Two plates of a small quadcopter are held apart at the middle of each side by a post.

- The plates' facing surfaces are 22 mm apart. A soft lug 1.0 mm thick lies between the post's upper end and the upper plate.
- An M2 screw enters each end on the axis: 3.0 mm deep from below, 3.7 mm deep from above.
- The lower plate's hole is 2.2 mm, and its nearest edge is 2.1 mm from the axis. The post must sit wholly on the plate.
- In a 1 m drop one post may take the whole blow, 1,060 N along its axis.
- The screws are undone for repairs, so the threads must last.
- 4,000 a year.

The gap less the lug sets the length: 22 − 1 = 21 mm. The plate's edge allows a radius of 2.1, so a 3.5 mm round post sits fully on it.

It is turned from 7075-T6 bar. The weakest place is the end face, which is 3.1 across inside its 0.2 chamfer and touches the plate only outside the 2.2 mm hole: 1,060 N / 3.75 mm² = 283 MPa, a little over half of what this alloy bears before it yields. The metal threads also stand repeated repairs.

Each end is tapped M2 for 6 mm in a hole drilled 7.5 deep, so neither screw bottoms and the tap has room to run out. That leaves 6 mm solid in the middle. Both ends are alike, so the post can't be fitted upside down.

The part in CadQuery (millimetres):

```python
"""Waist standoff."""

import cadquery as cq

M2 = 2
M2_TAP_DRILL = 1.6
STANDOFF_L = 22
STANDOFF_D = 3.5
STANDOFF_THREAD, STANDOFF_DRILLED = 6, 7.5
FOOT_UNDER = 1


def tapped_hole(thread, drilled):
    """A blind M2 hole that runs up from z = 0."""
    drill = cq.Workplane("XY").circle(M2_TAP_DRILL / 2).extrude(drilled)
    return cq.Workplane("XY").circle(M2 / 2).extrude(thread).union(drill)


length = STANDOFF_L - FOOT_UNDER

hole = tapped_hole(STANDOFF_THREAD, STANDOFF_DRILLED)
post = (
    cq.Workplane("XY")
    .circle(STANDOFF_D / 2)
    .extrude(length)
    .edges("%CIRCLE")
    .chamfer(0.2)
    .cut(hole)
    .cut(hole.rotate((0, 0, 0), (1, 0, 0), 180).translate((0, 0, length)))
)

result = post
```
